- Presents a robot's service connections under a hatch in its top cover.
- Datum: heads of the rivet nuts in a frame rail's outer face, 0.8 proud of it (x = 0, outward +), y from the robot's middle, z = 0 at the rail's centreline. The rail is 20 high and ends at y = −215.
- The rail offers M4 threads at y = −200 and −175.
- The hatch opening is centred at (57, −205). It is 74 × 60, and 86 long in y from x = 72 to 98. The cover's underside is at z = 19.
- To carry: a D-sub socket (cut-out 12.4 × 54, screws 61 apart), whose plug with its screws stands 40 high; an M16 data socket; two M10 grease unions.
- Pushing the plug in takes about 60 N.
- One per robot, 300 a year.

The plug's height sets the level. With 40 mm of plug under a cover at z = 19, the shelf's top lies at z = −29, which leaves 8 mm.

A simple angle does the rest: 2 mm DC01, laser-cut, bent once and zinc plated. One leg screws to the rail. The other reaches out 100 mm and is 84 mm wide, so it fills the view through the hatch, but for a 4 mm strip beyond y = −244.

The D-sub flange is the longest item, so it goes at x = 85, under the part of the opening that is 86 mm long. The data socket and the two unions share the space nearer the rail.

Pushing the plug home bends the shelf at its root: 60 N × 85 mm / 56 mm³ = 91 MPa, which 2 mm steel stands. The shelf's two free corners are rounded to 5 mm for the fitter's hands. The leg's upper corner at y = −244 stands free 29 mm past the rail's end, where a square corner would meet the same hands, so it is rounded to 5 mm too.

CAD program (OpenSCAD, mm):

```openscad
// Service bracket. Under the hatch; x = 0 lies on the heads of the rail's rivet nuts, and z = 0 is the shelf's underside, 31 below the rail's centreline.

$fn = 96;
eps = 0.01;

CLEARANCE_M4 = 4.5;
SHEET = 2;
RIVET_HEAD_T = 0.8;
DECK_Z = 334;
WALL = 4.2;  // of the cover
PLATFORM_H = 7;
PLATFORM_Z = DECK_Z + PLATFORM_H;
TUBE = 20;
FRAME_X = 152;
BUFFER_H = 15;
FRAME_Z = PLATFORM_Z - WALL - BUFFER_H - RIVET_HEAD_T - TUBE / 2;  // middle of the top tubes
FRAME_FACE = FRAME_X + TUBE / 2 + RIVET_HEAD_T;  // heads of the rail's rivet nuts, where the bracket bears
SERVICE_Y = [-244, -160];
SERVICE_Z = 280;
SERVICE_REACH = 100;
SERVICE_SCREWS = [-200, -175];
SERVICE_SOCKET_AT = [208, -188];
SHELL_PLUG_AT = [248, -205];
UNIONS_AT = [[196, -220], [220, -220]];
D_SUB_CUT = [12.4, 54];
D_SUB_SCREWS = [[0, -30.5], [0, 30.5]];

LEG_H = FRAME_Z + TUBE / 2 - 2 - SERVICE_Z;
CORNER_R = 5;

function arc(centre, r, from, to, steps = 24) =
    [for (i = [0:steps]) let (a = from + (to - from) * i / steps) centre + r * [cos(a), sin(a)]];

// The section of an angled sheet; its square bend has one thickness as inside radius.
module bent(height, reach, t) {
    centre = [2 * t, 2 * t];
    polygon(concat(
        [[0, height]],
        arc(centre, 2 * t, 180, 270),
        [[reach, 0], [reach, t]],
        arc(centre, t, 270, 180),
        [[t, height]]
    ));
}

// What rounding takes off a sheet's corner at the origin, with the sheet towards -x and -y.
module corner_cut(r) {
    translate([0, 0, -eps])
        linear_extrude(SHEET + 2 * eps)
            translate([-r, -r])
                difference() {
                    square(r + eps);
                    circle(r);
                }
}

module shelf_holes() {
    translate([-FRAME_FACE, 0]) {
        translate(SERVICE_SOCKET_AT) circle(16 / 2 + 0.2);
        for (spot = UNIONS_AT)
            translate(spot) circle(10 / 2 + 0.2);
        translate(SHELL_PLUG_AT) {  // the D-sub socket
            offset(r = 2) square(D_SUB_CUT - [4, 4], center = true);
            for (spot = D_SUB_SCREWS)
                translate(spot) circle(d = 3.2);
        }
    }
}

difference() {
    translate([0, SERVICE_Y[1], 0])
        rotate([90, 0, 0])
            linear_extrude(SERVICE_Y[1] - SERVICE_Y[0])
                bent(LEG_H, SERVICE_REACH, SHEET);

    // the shelf's outer corners
    translate([SERVICE_REACH, SERVICE_Y[1], 0]) corner_cut(CORNER_R);
    translate([SERVICE_REACH, SERVICE_Y[0], 0]) mirror([0, 1, 0]) corner_cut(CORNER_R);

    // the leg's upper corner, past the rail's end
    translate([0, SERVICE_Y[0], LEG_H])
        rotate([90, 0, 90])
            mirror([1, 0, 0]) corner_cut(CORNER_R);

    for (y = SERVICE_SCREWS)
        translate([-eps, y, FRAME_Z - SERVICE_Z])
            rotate([0, 90, 0])
                cylinder(d = CLEARANCE_M4, h = SHEET + 2 * eps);

    translate([0, 0, -eps])
        linear_extrude(SHEET + 2 * eps)
            shelf_holes();
}
```
